Two parts trays on a training bench each need four short posts, 400 a year in all. A post holds a tray plate 24 mm above a base plate. The base is 8 mm thick and has an M6 thread right through, but nothing may stick out below, because it lies flat on the deck. From above, an M6 stud passes through the tray plate and enters the post by 7.5 mm, clamping the plate on the post's end. The posts stand on a rectangle of 298 × 98 mm. That stud belongs to a longer post, which carries a second tray plate with its top 147 mm above the base. If a student pushes that top with 100 N, each post takes about 25 N sideways and 75 N of pull.

A plain sleeve over a long threaded rod would also space the plates, but the parts would fall apart whenever the tray is lifted off. I give the post its own stud below and a tapped hole above, so that each level can be built on the last.

It is turned from bright 14 mm aluminium bar, which needs no finish. The body is 24 mm long and its end faces are turned square, since these keep the post upright when it is tightened. Chamfers of 0.5 mm leave each face 13 mm across.

The M6 stud is 7.5 mm long and so ends 0.5 mm inside the base. A neck 4.6 mm thick and 2 mm long lies between thread and shoulder, so that the shoulder seats fully.

The upper thread is 10 mm deep, and the 7.5 mm stud can't reach its bottom before the plate is clamped.

The part in CadQuery (millimetres):

```python
"""Low post, drawn upside down: its tapped upper end lies on z = 0 and its stud points to +z."""

import cadquery as cq

PITCH = 1
LEAD_IN = 0.5  # chamfer of the body's ends
POST_D = 14
POST_STUD = 7.5
LOW_POST = 24

screw = 6
depth = 10
drill = screw - PITCH
drilled_depth = depth + 2.5 * PITCH
point = 0.3 * drill

body = cq.Workplane("XY").circle(POST_D / 2).extrude(LOW_POST).edges("%CIRCLE").chamfer(LEAD_IN)

# stud with an undercut at its root
stud = (
    cq.Workplane("XY", origin=(0, 0, LOW_POST))
    .circle(2.3)
    .extrude(2)
    .faces(">Z")
    .workplane()
    .circle(3)
    .extrude(POST_STUD - 2)
    .faces(">Z")
    .edges()
    .chamfer(0.8)
)

# tapped blind hole with its drill point
hole = (
    cq.Workplane("XZ")
    .polyline(
        [
            (0, -0.3),
            (screw / 2, -0.3),
            (screw / 2, depth),
            (drill / 2, depth),
            (drill / 2, drilled_depth),
            (0, drilled_depth + point),
        ]
    )
    .close()
    .revolve(360, (0, 0, 0), (0, 1, 0))
)

result = body.union(stud).cut(hole)
```
